Soft graphite packing, braided from 6 mm cord, seals a 21.9 mm brass valve stem and needs a firm, close-fitting support underneath. The support lies on the floor of a 34 mm bore; that floor, the datum, has a 23 mm hole for the stem. Up to 5 mm of height is free above it before the packing starts. The gland squeezes the packing with 2.5 kN, and the support may have to pass all of it on to the floor. The stem turns and slides through it in water up to 120 °C, and must not be scored. A year's need is 1,500.

The floor's hole leaves 0.55 mm round the stem, into which soft packing could creep. This ring narrows the gap to 0.3 mm with a 22.5 mm bore, still loose enough not to rub on a centred stem.

It is brass C360, which doesn't rust, cuts quickly and is no harder on the stem than the stem's own kind of metal. Turning from bar, parting off and facing finish it.

The outside is 33.9 mm, a close sliding fit in the box. At 4 mm thick it stays flat under the 2.5 kN, since the floor supports most of its width. Both lower edges have a 0.5 mm chamfer, so that a small tool radius left in the corner of the box can't hold it off the floor.

The part in FreeCAD (millimetres):

```python
"""Packing seat ring."""

import FreeCAD as App
import Part
from FreeCAD import Vector

BREAK = 1
PLAY = 0.1
BOX_BORE = 34
GLAND_BORE = 22.5
RING_H = 4


def ring(outer, bore, height):
    return Part.makeCylinder(outer / 2, height).cut(Part.makeCylinder(bore / 2, height))


washer = ring(BOX_BORE - PLAY, GLAND_BORE, RING_H)
bottom_edges = [e for e in washer.Edges if abs(e.CenterOfMass.z) < 1e-6]
washer = washer.makeChamfer(BREAK / 2, bottom_edges)

result = washer
Part.show(result)
```
